- A removable bar that locks the hinge of an articulated mining vehicle straight, for service, lifting and shipping (ISO 10570). Otherwise it is stowed on the frame.
- At either place it is pinned between two forks, by upright pins of 30 mm, 465 mm apart.
- Each fork has a gap of 21 mm.
- The nearest frame plate stands 55 mm from the pins' axes.
- To lock the hinge, the bar lies aslant: the front fork stands 60 mm further out than the rear one. It sits on a column whose face is also 55 mm from the pin's axis, and runs 60 mm to either side of it.
- If someone turns the steering wheel while it is fitted, it is pushed or pulled with 77 kN.
- One person fits it by hand, with muddy pins, and must see at once whether it is in place.
- 60 a year.

A flat bar with a hole near each end does this job, and the forks settle its thickness: 20 mm in a gap of 21.

The width follows from the pull. At 70 mm, the section beside a hole is (70 − 30.6) × 20 = 788 mm², which 77 kN loads with 98 MPa. S355 of this thickness yields at 345. Pushed, the bar would buckle only at about 450 kN. Half its width is 35, so it stays 20 mm clear of the frame plate when stowed. Aslant, as it locks the hinge, it passes the edge of the front fork's column at 12 mm.

The holes are 30.6, loose enough for a muddy pin and small enough to leave the hinge little play. The ends reach 35 beyond the pins, with corners rounded to 30, to turn freely in the forks and spare the hands.

It is laser-cut in one pass, and needs no boring at this fit. Its red colour shows from a distance where it is.

The model, in OpenSCAD:

```openscad
// Steering lock bar.

$fn = 96;

LUG_T = 20;
SMALL_PIN = 30;
LOCK_BAR_L = 465;
LOCK_BAR_W = 70;

corner_r = 30;
eps = 0.01;

module outline(length, width, r) {
    offset(r = r)
        square([length - 2 * r, width - 2 * r], center = true);
}

difference() {
    linear_extrude(LUG_T)
        outline(LOCK_BAR_L + LOCK_BAR_W, LOCK_BAR_W, corner_r);

    for (x = [-LOCK_BAR_L / 2, LOCK_BAR_L / 2])
        translate([x, 0, -eps])
            cylinder(d = SMALL_PIN + 0.6, h = LUG_T + 2 * eps);
}
```
